Behind each copper charging strip of a driverless truck, this part takes 46 A at 48 V to a cable lug. The strip, 4 mm thick, is held to its front end by an M5 × 16 countersunk screw; it then passes through a 14.5 mm bore in a plastic block, whose back face is 37 mm behind the strip, and on through a 28 mm hole in a steel plate 5 mm thick, to a lug held by an M6 × 12 screw. The joints must stay tight although the plastic creeps and the fitter tightens them from one side at a time, and 400 are needed a year.

Current should pass from metal to metal, with no plastic in the clamped stack. The 14 mm shank is therefore 37.2 mm long, 0.2 more than the block's depth, so the strip seats on the post before its collar can squeeze the block.

Free-cutting brass conducts well enough and threads cleanly, so it is turned from bar. The weakest section is the shank round the end of the 6 mm hole, 126 mm², which carries 46/126 = 0.37 A/mm².

The collar, 20 mm across and 10 long, gives the lug a broad seat and keeps 4 mm of air to the steel plate. Two flats 17 mm apart take a spanner while either screw is tightened. The holes are 19 mm deep for M5 and 16 for M6, and don't meet. Nickel plating keeps the contact faces from tarnishing.

The model, in build123d:

```python
"""Terminal post."""

from math import radians, sin, tan
from build123d import *

HEIGHT = 2000
SIDES = (1, -1)  # the two flats, towards +y and -y
BLOCK_T = 34
RAMP_H = 6
STRIP_SINK = 3
TERMINAL_D, TERMINAL_COLLAR, TERMINAL_FLATS, TERMINAL_TAPS = 14, (20, 10), 17, (19, 16)
TERMINAL_L = BLOCK_T + RAMP_H - STRIP_SINK + 0.2  # longer than the block is thick, so that no contact is pressed through plastic
Z = Vector(0, 0, 1)
CUT = Mode.SUBTRACT


def facing(edges, on):
    face = Face(Wire(edges))
    return on * (face if face.normal_at().Z > 0 else -face)


def outline(*corners, on=Plane.XY):
    """A face through corners (x, y). A third number rounds that corner; a negative one chamfers it."""
    points, edges, ends = [Vector(c[0], c[1]) for c in corners], [], []
    for k, (p, corner) in enumerate(zip(points, corners)):
        size = corner[2] if len(corner) > 2 else 0
        a, b = (points[k - 1] - p).normalized(), (points[(k + 1) % len(points)] - p).normalized()
        half = radians(a.get_angle(b)) / 2
        run = size / tan(half) if size > 0 else -size
        ends.append((p + a * run, p + b * run))
        if size > 0:
            edges.append(Edge.make_three_point_arc(ends[k][0], p + (a + b).normalized() * (size / sin(half) - size), ends[k][1]))
        elif size < 0:
            edges.append(Edge.make_line(*ends[k]))
    edges += [Edge.make_line(a[1], b[0]) for a, b in zip(ends, ends[1:] + ends[:1]) if (a[1] - b[0]).length > 1e-6]
    return facing(edges, on)


def oblong(x0, x1, y0, y1, radius=0, on=Plane.XY):
    return outline((x0, y0, radius), (x1, y0, radius), (x1, y1, radius), (x0, y1, radius), on=on)


def section(*corners):
    """Half the section (radius, z) of a turned piece."""
    return outline(*corners, on=Plane.XZ)


def level(z):
    return Plane.XY.offset(z)


def drill(points, d, on=Plane.XY, depth=None):
    """Holes from a plane down to a depth, or right through both ways."""
    with Locations(on), Locations(*[p[:2] for p in points]):
        Cylinder(d / 2, depth or 2 * HEIGHT, align=(Align.CENTER, Align.CENTER, Align.MAX if depth else Align.CENTER), mode=CUT)


def blind(points, d, on, depth):
    """Drilled holes that end in the drill's point."""
    drill(points, d, on, depth)
    with Locations(on.offset(-depth)), Locations(*points):
        Cone(0, d / 2, d / 2 * tan(radians(20)), align=(Align.CENTER, Align.CENTER, Align.MAX), mode=CUT)


with BuildPart() as post:  # carries the current from a strip, which is screwed to z = 0, to the lug on its other end
    r, collar, end = TERMINAL_D / 2, TERMINAL_COLLAR[0] / 2, TERMINAL_L + TERMINAL_COLLAR[1]
    revolve(section((0, 0), (r, 0, -0.5), (r, TERMINAL_L), (collar, TERMINAL_L, -0.5), (collar, end, -0.5), (0, end)))
    for s in SIDES:
        extrude(oblong(-collar, collar, s * TERMINAL_FLATS / 2, s * 2 * collar), end, mode=CUT)
    blind([(0, 0)], 5, Plane((0, 0, 0), z_dir=-Z), TERMINAL_TAPS[0])
    blind([(0, 0)], 6, level(end), TERMINAL_TAPS[1])

result = post.part
```
